A spring-applied brake holds a rover on slopes through a gear of its own. This shaft links the two. Distances run from the inner bearing's far face.

- Bearings: two 6202 (15 × 35 × 11), at 0 to 11 and 89 to 100 mm.
- Gear: it meshes with a 58-tooth spur wheel, module 2, 20°, at 75 mm between centres. That wheel's teeth lie at 14 to 26 mm.
- Seal: 15 mm lip seal at 102 to 109 mm.
- Brake disc: 15 mm bore, hub at 113 to 133 mm, with a 5 × 5 × 18 parallel key.
- Torque: 23 N m, both ways. Speed up to 2200 rpm.
- Runs in grease up to the seal. Eight a year.

Seventy-five millimetres at module 2 makes 75 teeth, so the shaft gets 17. I cut them into the shaft itself, which saves a second key and a press fit. They are 14 mm wide, overlapping the wheel by 1 mm at each end, and carry 23/0.017 = 1.35 kN.

From the outer bearing to the brake the shaft is 15 mm throughout, so bearing, seal and disc all slide on from that end. The weakest place is the keyseat, 3 mm deep. Counted as a plain 12 mm bar, it sees 68 MPa in shear. Between the bearings the shaft is 21 mm, which gives both a shoulder.

Toughened 42CrMo4 bar is turned, keyed and hobbed. The teeth and the seal's track are induction hardened, the track to at least 45 HRC, since toughened bar, at about 30, would wear under the lip. The rest stays tough. The bearing seats and the seal's track are ground last.

The part in build123d (millimetres):

```python
"""Brake shaft. The inner bearing's far face, the brief's datum, lies at z = 47; z runs toward the brake."""

import math
from build123d import *

K5 = 0.01  # a shaft's excess in a ball bearing
LOW = (2, 20, 58)
BACKLASH = 0.1
BRAKE_TEETH = 17
GEARS_IN = 58
GEARS_OUT = 136
LOW_Z = 61
LOW_W = 12
BRAKE_PINION = (LOW_Z - 1, LOW_Z + LOW_W + 1)
BRAKE_SHAFT = [(0, 47.5), (15 + K5, 47.5, 0.5), (15 + K5, GEARS_IN), (21, GEARS_IN), (21, BRAKE_PINION[0]), *[(LOW[0] * (BRAKE_TEETH + 2), z) for z in BRAKE_PINION], (21, BRAKE_PINION[1]),
               (21, GEARS_OUT), (15 + K5, GEARS_OUT), (15 + K5, 180, 1), (0, 180)]
BRAKE_KEY = (5, 5, 18, 15, 169.5)
CUT = Mode.SUBTRACT


def facing(point, way, across=None):
    """A place at point whose z looks along way."""
    return Location(Plane(origin=point, z_dir=way, x_dir=across or ((0, 1, 0) if abs(tuple(way)[0]) > 0.99 else (1, 0, 0))))


def chamfered(profile):
    """The corners (radius, z) of a turned profile of (diameter, z) or (diameter, z, chamfer)."""
    corners, points = [Vector(p[0] / 2, p[1]) for p in profile], []
    for k, (p, corner) in enumerate(zip(profile, corners)):
        sides = (corners[k - 1], corners[(k + 1) % len(corners)])
        points += [corner + (side - corner).normalized() * p[2] for side in sides] if len(p) > 2 else [corner]
    return [(p.X, p.Y) for p in points]


def half_section(profile):
    with BuildSketch(Plane.XZ) as sketch:
        with BuildLine():
            Polyline(*chamfered(profile), close=True)
        make_face()
    return sketch.sketch


def tooth_gaps(module, count):
    """The gaps of a 20 degree involute spur gear with a tooth on +x."""
    pitch = module * count / 2
    base, tip, root = pitch * math.cos(math.radians(20)), pitch + 1.05 * module, pitch - 1.25 * module
    involute = lambda r: math.tan(a := math.acos(min(1, base / r))) - a
    half = lambda r: (math.pi * module / 2 + BACKLASH) / (2 * pitch) - involute(pitch) + involute(r)
    at = lambda r, side: (r * math.cos(half(r)), side * r * math.sin(half(r)))
    foot = max(base, root)
    with BuildSketch() as gap:
        with BuildLine():
            for side in (-1, 1):
                ThreePointArc(at(foot, side), at(0.6 * foot + 0.4 * tip, side), at(tip, side))
                if foot > root:
                    Line(at(root, side), at(foot, side))
            for r in (root, tip):
                ThreePointArc(at(r, -1), (r, 0), at(r, 1))
        make_face()
    with BuildSketch() as sketch:
        with PolarLocations(0, count, 180 / count):
            add(gap.sketch)
    return sketch.sketch


def key_floor(key):
    """From a shaft's axis to the floor of its DIN 6885 keyseat."""
    return key[3] / 2 - {5: 3, 8: 4}[key[0]]


def key_place(key):
    return facing((key_floor(key), 0, key[4]), (1, 0, 0), (0, 0, 1))


def keyseat(key):
    with BuildSketch(Plane(key_place(key))) as sketch:
        SlotOverall(key[2], key[0])
    return sketch.sketch


def keyed_shaft(profile, *keys):
    with BuildPart() as shaft:
        revolve(half_section(profile), Axis.Z)
        for key in keys:
            extrude(keyseat(key), key[1], mode=CUT)
    return shaft.part


with BuildPart() as shaft:
    add(keyed_shaft(BRAKE_SHAFT, BRAKE_KEY))
    extrude(Pos(0, 0, BRAKE_PINION[0]) * tooth_gaps(LOW[0], BRAKE_TEETH), BRAKE_PINION[1] - BRAKE_PINION[0], dir=(0, 0, 1), mode=CUT)

result = shaft.part
```
